This cross member joins a spraying drone's two front arms to its side rails; 20,000 a year are needed. From the midpoint between the hinge pads, y forward and z up in mm: the pads are centred at x ±131.5, face 32.5° forward of sideways and 1° up, and each takes four M6 bolts (32 x 31), two 4 mm dowels 51 apart and a 30 mm cable way, all rolled 8°, aft side down. The axes of box rails, hollow 8 x 38 with the outer wall leaning in 1° toward the top, start at x ±154, y -45, z 8 and climb 11° aft; 6 mm dowels lie 15 and 57 along them, M5 screws at 18 and 54, ±9.5 high. Under z -36 come legs (M5 at ±96, 27; ±100, -40; ±132, -40) and a cover (M3 at ±30, 28); on z 36 a nose bracket (M5 at ±38, 21.8; ±78, 12.8), a load cell (M4 at ±30, -14) and a 12 mm cable grommet (56, -14). Each arm lifts 395 N at proof, 372 ahead.

Two angled hinge pads, two climbing rails and a dozen small fixings in one piece call for a die casting in A380, drilled and tapped afterwards.

It is a box open underneath, with 4.2 mm walls, a 3.5 mm deck and about 6 mm behind the hinge pads. The pads must face 1° upward, and that lean is also the outside draft. Bosses for the screws hang inside from the deck.

A tongue 66 mm long plugs into each rail. It is 7 mm thick at its lower edge and thins upward with the draft. Proof lift gives 395 N x 0.43 m = 170 N m at the first dowel. At the first pair of screw holes the tongue sees about 137 MPa, against a yield near 160, so this is the place to proof-test. The wall behind each tongue is thickened to 7.6 mm, and the tongue's root has 2.5 mm fillets.

The part in build123d (millimetres):

```python
"""Front member."""

import math
from build123d import *

SIDES = (1, -1)
DRAFT = 1.0
CLEAR = {2: 2.4, 2.2: 2.5, 2.5: 2.9, 2.9: 3.3, 3: 3.4, 3.5: 3.9, 4: 4.5, 5: 5.5, 6: 6.6}  # clearance holes
PITCH = {2: 0.4, 2.5: 0.45, 3: 0.5, 4: 0.7, 5: 0.8, 6: 1, 8: 1.25}
ARM_LENGTH, DIHEDRAL, HINGE_ROLL = 658, 1, 8  # the roll drops a folded front arm under the rear one
ROTOR = {"front": (715, -662, 310), "rear": (682, 662, 394)}
SWEEP = {"front": -32.5, "rear": 39.5}
SEAT_LONG = 34
SEAT_SCREWS, SEAT_DOWEL, SEAT_DOWEL_Z = [(y, z) for y in (-16, 16) for z in (-15.5, 15.5)], (4, 12), 25.5
SEAT_DOWEL_PLAY = 0.1  # in the cross member: the dowels clock the seat, and its bolts carry it
CABLE_WAY = 30
FRAME_HALF, FRAME_WALL, FRAME_END, FRAME_DECK, FRAME_OUTER, FRAME_DRAFT = 36, 4.2, 6, 3.5, 32, 1.2
FRAME_INNER, TONGUE_ROOT = {"front": 45, "rear": 36}, {"front": 7, "rear": 4.5}
RAIL_X = 154
RAIL_W = 16
RAIL_H = 44
RAIL_WALL = 4
RAIL_FLANGE = 3
RAIL_LIFT = 8
TONGUE = 66
RAIL_SCREWS = [(along, up) for along in (18, 54) for up in (-9.5, 9.5)]
RAIL_DOWELS, RAIL_DOWEL, TONGUE_FILLET = [(15, 0), (57, 0)], 6, 2.5  # the dowels carry the joint's moment
DOWEL_LEAD = 0.4
CELL_SCREWS = 15
SOCKET_POSTS = (96, 100, 132)
BRACKET_SCREWS = [(side * x, y) for side in SIDES for x, y in ((38, -312), (78, -303))]
CHIN_POSTS, POWER_POSTS, TAIL_POSTS, RTK_X, RTK_SCREWS = 30, (60, 24), 78, 131, 20.5
RTK_NECK, CELL_WAY, GROMMET_HOLE, GROMMET_PANEL = 12, (56, -14), 12, 3


def cos(degrees):
    return math.cos(math.radians(degrees))


def tan(degrees):
    return math.tan(math.radians(degrees))


def cut(*solids):
    add(list(solids), mode=Mode.SUBTRACT)


def oblong(x0, x1, y0, y1, r=0):
    return [(x0, y0, r), (x1, y0, r), (x1, y1, r), (x0, y1, r)]


def arcs(corners, inset=0.0):
    """A polygon of corners (x, y, radius), moved inward by inset: each corner's first, middle and last point, anticlockwise."""
    if sum(a[0] * b[1] - a[1] * b[0] for a, b in zip(corners, [*corners[1:], corners[0]])) < 0:
        corners = corners[::-1]
    points, out = [Vector(c[0], c[1]) for c in corners], []
    for k, p in enumerate(points):
        u, v = (p - points[k - 1]).normalized(), (points[(k + 1) % len(points)] - p).normalized()
        turn, inward = math.atan2(u.cross(v).Z, u.dot(v)), Vector(-u.Y - v.Y, u.X + v.X).normalized()
        p = p + inward * (inset / math.cos(turn / 2))
        r = max(corners[k][2] - inset * math.copysign(1, turn), 0.2) if len(corners[k]) > 2 and corners[k][2] else 0
        reach = r * abs(math.tan(turn / 2))
        out.append((p - u * reach, p + inward * math.copysign(r / math.cos(turn / 2) - r, turn), p + v * reach))
    return out


def outline(corners, z=0.0, inset=0.0):
    ends, edges = arcs(corners, inset), []
    for (a, m, b), (c, _, _) in zip(ends, ends[1:] + ends[:1]):
        edges += [Edge.make_three_point_arc(a, m, b)] if (a - b).length > 1e-6 else []
        edges += [Edge.make_line(b, c)] if (b - c).length > 1e-6 else []
    return Wire(edges).moved(Pos(0, 0, z))


def prism(corners, z0, z1, draft=0.0, at=Plane.XY):
    """An extrusion of the outline from z0 to z1, which narrows on its way by the draft."""
    if draft:
        return Solid.make_loft([outline(corners, z0), outline(corners, z1, abs(z1 - z0) * tan(draft))], ruled=True).moved(at.location)
    return Solid.extrude(Face(outline(corners, z0)), (0, 0, z1 - z0)).moved(at.location)


def spun(corners, at=Plane.XY):
    """The outline (radius, height, corner radius) revolved about the plane's normal."""
    return Solid.revolve(Face(outline(corners)).moved(Plane.XZ.location), 360, Axis.Z).moved(at.location)


def peg(x, y, d, z0, z1, draft=0.0, at=Plane.XY):
    """A boss or pin that is d across at z0 and narrows toward z1 by the draft."""
    base, high = Plane((x, y, z0), x_dir=(0.8, 0.6, 0), z_dir=(0, 0, z1 - z0)), abs(z1 - z0)
    solid = Solid.make_cone(d / 2, d / 2 - high * tan(draft), high, base) if draft else Solid.make_cylinder(d / 2, high, base)
    return solid.moved(at.location)


def brick(x0, x1, y0, y1, z0, z1, r=0):
    return prism(oblong(min(x0, x1), max(x0, x1), min(y0, y1), max(y0, y1), r), z0, z1)


def hole(at, along, d, depth, **more):
    """A drilled hole. tap and tap_depth, or ream, finish it."""
    return {"at": tuple(at), "along": tuple(along), "d": d, "depth": depth, **more}


def tapped(at, along, size, depth):
    return hole(at, along, round((size - PITCH[size]) * 20) / 20, depth + 3 * PITCH[size], tap=size, tap_depth=depth)


def dowelled(at, along, d, depth, play=0.0):
    """A reamed hole with a lead-in; without play, an m6 dowel is tight in it."""
    return hole(at, along, d - 0.2, depth, ream=d + play, countersink=d + 2 * DOWEL_LEAD)


def drill(holes):
    """Cuts holes as the drill, tap and reamer leave them; threads stand at their major diameter."""
    tools = []
    for h in holes:
        r, deep = h.get("ream", h["d"]) / 2, h["depth"]
        mouth = [(h["tap"] / 2, -1), (h["tap"] / 2, h["tap_depth"]), (r, h["tap_depth"])] if "tap" in h else [(r, -1)]
        if "countersink" in h:
            mouth = [(h["countersink"] / 2, -1), (h["countersink"] / 2, 0), (r, h["countersink"] / 2 - r)]
        tools.append(spun([(0, -1), *mouth, (r, deep), (0, deep + 0.6 * r)], Plane(h["at"], z_dir=h["along"])))
    cut(*tools)


def arm_frame(end, side):
    """The arm's frame at its hinge: X along the tube, Z along the rotor's shaft."""
    x, y, z = ROTOR[end]
    heading = SWEEP[end] if side > 0 else 180 - SWEEP[end]
    return Pos(side * x, y, z) * Rot(0, 0, heading) * Rot(0, -DIHEDRAL, 0) * Pos(-ARM_LENGTH, 0, 0)


def folds_left(end, side):
    return (end == "front") == (side > 0)


def hinge_frame(end, side):
    """One hinge serves all arms: those that fold clockwise have it upside down."""
    return arm_frame(end, side) * Rot(-side * HINGE_ROLL + (0 if folds_left(end, side) else 180), 0, 0)


def spot(place, x, y, z):
    return (place * Pos(x, y, z)).position


def way(place, x, y, z):
    return spot(place, x, y, z) - place.position


def member_frame(end):
    """A cross member's frame: between its two hinge pads, Y away from the tank."""
    pad = spot(arm_frame(end, 1), -SEAT_LONG, 0, 0)
    return Pos(0, pad.Y, pad.Z) * Rot(0, 0, 180 * (end == "front"))


def rail_ends():
    return [spot(member_frame(end), 0, -FRAME_INNER[end], RAIL_LIFT) for end in ROTOR]


def rail_frame(side):
    a, b = rail_ends()
    return Pos((a + b) / 2) * Pos(side * RAIL_X, 0, 0) * Rot(math.degrees(math.atan2(b.Z - a.Z, b.Y - a.Y)), 0, 0)


def rail_slope():
    a, b = rail_ends()
    return (b.Z - a.Z) / (b.Y - a.Y)


def rail_half():
    a, b = rail_ends()
    return (b - a).length / 2


def rail_screws(end, spots=RAIL_SCREWS):
    return [((rail_half() - along) * (-1 if end == "front" else 1), up) for along, up in spots]


def socket_posts(end, side):
    """Where a leg socket is screwed on, in the cross member's frame."""
    outer, *inner = (side * x * (-1 if end == "front" else 1) for x in SOCKET_POSTS)
    return [(outer, FRAME_OUTER - 5), *((x, 5 - FRAME_INNER[end]) for x in inner)]


def small_posts(end):
    if end == "front":
        return [(side * CHIN_POSTS, FRAME_OUTER - 4) for side in SIDES]
    return [(side * x, y) for side in SIDES for x, y in ((POWER_POSTS[0], FRAME_OUTER - 4), *((x, 4 - FRAME_INNER[end]) for x in POWER_POSTS))]


def deck_screws(end):
    """Tapped bosses in a cross member's deck: x, y, thread."""
    if end == "front":
        return [*((x, member_frame(end).position.Y - y, 5) for x, y in BRACKET_SCREWS), *((side * 2 * CELL_SCREWS, -14, 4) for side in SIDES)]
    return [*((side * TAIL_POSTS, 12, 3) for side in SIDES), *((side * (RTK_X + k * RTK_SCREWS * 0.6), -k * RTK_SCREWS * 0.8, 3) for side in SIDES for k in SIDES)]


def member_holes(end):
    own, holes = member_frame(end).inverse(), []
    for side in SIDES:
        pad, rail = own * hinge_frame(end, side) * Pos(-SEAT_LONG, 0, 0), own * rail_frame(side)
        holes += [hole(spot(pad, 0, y, z), way(pad, -1, 0, 0), CLEAR[6] if y else CABLE_WAY, FRAME_END + 1) for y, z in ((0, 0), *SEAT_SCREWS)]
        holes += [tapped(spot(rail, side * (RAIL_W / 2 - RAIL_WALL), y, z), (way(rail, -side, 0, 0)), 5, 9) for y, z in rail_screws(end)]
        holes += [dowelled(spot(pad, 0, 0, k * SEAT_DOWEL_Z), way(pad, -1, 0, 0), SEAT_DOWEL[0], FRAME_END + 1, SEAT_DOWEL_PLAY) for k in SIDES]
        holes += [dowelled(spot(rail, side * (RAIL_W / 2 - RAIL_WALL), y, z), way(rail, -side, 0, 0), RAIL_DOWEL, 9) for y, z in rail_screws(end, RAIL_DOWELS)]
        holes += [tapped((x, y, -FRAME_HALF), (0, 0, 1), 5, 13) for x, y in socket_posts(end, side)]
    holes += [tapped((x, y, -FRAME_HALF), (0, 0, 1), 3, 8) for x, y in small_posts(end)]
    return holes + [tapped((x, y, FRAME_HALF), (0, 0, -1), size, 10) for x, y, size in deck_screws(end)]


def member_plan(end, wall=0.0, end_wall=0.0):
    """A cross member's outline at its rim, or that of the room inside it."""
    sweep_, flare = abs(SWEEP[end]), FRAME_HALF * tan(DIHEDRAL)
    middle = spot(arm_frame(end, 1), -SEAT_LONG, 0, 0).X + (flare - end_wall) / cos(sweep_)
    inner, outer = wall - flare - FRAME_INNER[end], FRAME_OUTER + flare - wall
    return [(side * (middle - y * tan(sweep_)), y, 2.5) for side, y in ((1, inner), (1, outer), (-1, outer), (-1, inner))]


def under_tongue(end, side):
    face, toward = side * (RAIL_W / 2 - RAIL_WALL), -1 if end == "front" else 1
    return brick(face, face - side * 7, toward * (rail_half() + 30), 0, -120, RAIL_FLANGE + 0.15 - RAIL_H / 2).moved(member_frame(end).inverse() * rail_frame(side))


cast = False
end = "front"
cast = cast

own, bay, toward = member_frame(end).inverse(), -FRAME_INNER[end], -1 if end == "front" else 1
with BuildPart() as member:
    add(prism(member_plan(end), -FRAME_HALF, FRAME_HALF, DIHEDRAL))
    fillet(member.edges().group_by(Axis.Z)[-1], 1)
    for side in SIDES:  # tongues that plug into the rails
        face, high = side * (RAIL_W / 2 - RAIL_WALL), RAIL_H / 2 - RAIL_FLANGE - 0.15
        blade = prism(oblong(*sorted((face, face - side * 7)), *sorted((toward * (rail_half() + 6), 0)), 1.5), -high, high, DRAFT, Plane(own * rail_frame(side)))
        add(blade & prism(oblong(-200, 200, bay - TONGUE, bay + 3), -FRAME_HALF, FRAME_HALF, DRAFT))
        add(prism(oblong(side * RAIL_X - 8.5, side * RAIL_X + 8.5, bay - 1.4, bay + 5, 2), -FRAME_HALF, FRAME_HALF - 4, DRAFT))
        add(under_tongue(end, side) & prism(oblong(-200, 200, bay - 1.4, bay + 1), -FRAME_HALF, 0, -DRAFT))
    for side in SIDES:
        roots = [spot(own * rail_frame(side), side * 0.5, toward * (rail_half() - 1) + k * high * rail_slope(), k * high) for k in SIDES]
        fillet([min(member.edges(), key=lambda edge: (edge.center() - root).length) for root in roots], TONGUE_FILLET)
    cut(prism(member_plan(end, FRAME_WALL, FRAME_END - 0.15), -FRAME_HALF, FRAME_HALF - FRAME_DECK, FRAME_DRAFT))
    for side in SIDES:  # the wall is thicker behind each tongue
        rib = prism(oblong(*sorted((side * SOCKET_POSTS[-1], side * 200)), bay, bay + TONGUE_ROOT[end]), -FRAME_HALF, FRAME_HALF - 1, -DRAFT)
        add(rib & prism(member_plan(end, 1, 2), -FRAME_HALF, FRAME_HALF, DIHEDRAL))
    add([prism(oblong(x - 4.45, x + 4.45, y - 4.45, y + 4.45, 4), FRAME_HALF - 1, -FRAME_HALF, 0.55) for side in SIDES for x, y in socket_posts(end, side)])
    add([peg(x, y, 7, FRAME_HALF - 1, -FRAME_HALF, 0.6) for x, y in small_posts(end)])
    add([peg(x, y, size + 4, FRAME_HALF - 1, FRAME_HALF - 8, 3) for x, y, size in deck_screws(end)])
    if end == "rear":
        cut(*(peg(side * RTK_X, 0, RTK_NECK + 1, FRAME_HALF, FRAME_HALF - 5, 5) for side in SIDES))
    else:
        cut(peg(*CELL_WAY, GROMMET_HOLE + 0.3, FRAME_HALF, FRAME_HALF - 5, 3), peg(*CELL_WAY, 18, FRAME_HALF, FRAME_HALF - FRAME_DECK + GROMMET_PANEL, 10))
    if not cast:
        drill(member_holes(end))

result = member.part
```
